The waist brake of a robot stands upright on a gear cover and must be kept free of dust and knocks. Design its cap.

Datum: the brake's axis, and the milled pad it stands on.

- Brake: 72 mm across and 42 high. On one side a lead block, 12 wide, reaches 44.5 mm from the axis, between 24 and 38 mm up. The leads go down through an 8 mm hole in the pad, 41 mm from the axis.
- Pad: 62.5 mm radius, with three M4 threads on a 111 mm circle.
- Overhead: the robot's shoulder passes 103 mm above the pad as it turns.
- Beside it: the waist's stop dog turns with the shoulder. It passes 52.3 mm from the brake's axis, between 40 and 54 mm above the pad.

The cap carries no load, but it stands where people step and lean during service. Indoors, in a closed cell whose door cuts the drives. Yearly need: 1,000.

People will lean on it, so it is a rigid casting rather than a thin sheet cover. A356 is sand cast over a core with 4 mm walls, and only the flange is faced and drilled.

Inside, the radius is 47 mm at the pad. With 1° of draft it still clears the corner of the lead block by over 1 mm, and the hole for the leads lies within it. The flange is 62 mm in radius, so it stays just inside the pad's edge and covers the three threads. At the height of the stop dog the outside radius is 50.3 mm, which clears the dog by 2 mm; the casting has no more room than that to grow.

The cap stands 88 mm high, which leaves 15 mm below the passing shoulder. That gap would crush a hand, and over a 42 mm brake no cap could leave the 100 mm that a hand needs. So lean on it only with the drives off and the waist's brake on. Its top slopes by 35° on one side. Apart from the edges of that slope, the roof is rounded by 12 mm, which is kinder to a leaning hand.

Three M4 screws through a 6 mm flange hold it. With the waist turned so that neither the dog nor the shoulder is over the cap, the brake is free once the screws are out.

The part in OpenSCAD (millimetres):

```openscad
// Brake cap.

$fn = 192;

eps = 0.01;

DRAFT = 2;
CLEAR_4 = 4.5;
CAP_PCD = 111;
CAP_R = 51;
CAP_H = 88;
CAP_WALL = 4;
CAP_BEVEL = [22, 35];  // x where the slope meets the top, angle
FLANGE_R = CAP_R + 11;
FLANGE_H = 6;

// A disc drawn from z0 to z1 with draft, its far edge rounded.
module mound(r, z0, z1, draft = DRAFT, edge = 0) {
    h = z1 - z0;
    steps = 24;
    cz = h - edge;
    cx = r - cz * tan(draft) - edge / cos(draft);
    rim = edge > 0
        ? [for (k = [0 : steps])
            let (a = draft + (90 - draft) * k / steps)
            [cx + edge * cos(a), cz + edge * sin(a)]]
        : [[r - h * tan(draft), h]];

    translate([0, 0, z0])
        rotate_extrude()
            polygon(concat([[0, 0], [r, 0]], rim, [[0, h]]));
}

// Everything above the sloping face of the cap, moved along its normal.
module above_slope(shift = 0) {
    size = 200;
    translate([CAP_BEVEL[0], 0, CAP_H])
        rotate([0, CAP_BEVEL[1], 0])
            translate([-size / 2, -size / 2, shift])
                cube(size);
}

module brake_cap_skin() {
    difference() {
        union() {
            mound(FLANGE_R, 0, FLANGE_H);
            mound(CAP_R, 0, CAP_H, 1, 12);
        }
        above_slope();
    }
}

module brake_cap_room() {
    difference() {
        mound(CAP_R - CAP_WALL, -4, CAP_H - CAP_WALL, 1, 8);
        above_slope(-CAP_WALL);
    }
}

difference() {
    brake_cap_skin();
    brake_cap_room();
    for (a = [60 : 120 : 300])
        rotate([0, 0, a])
            translate([CAP_PCD / 2, 0, -eps])
                cylinder(d = CLEAR_4, h = FLANGE_H + 2 * eps);
}
```
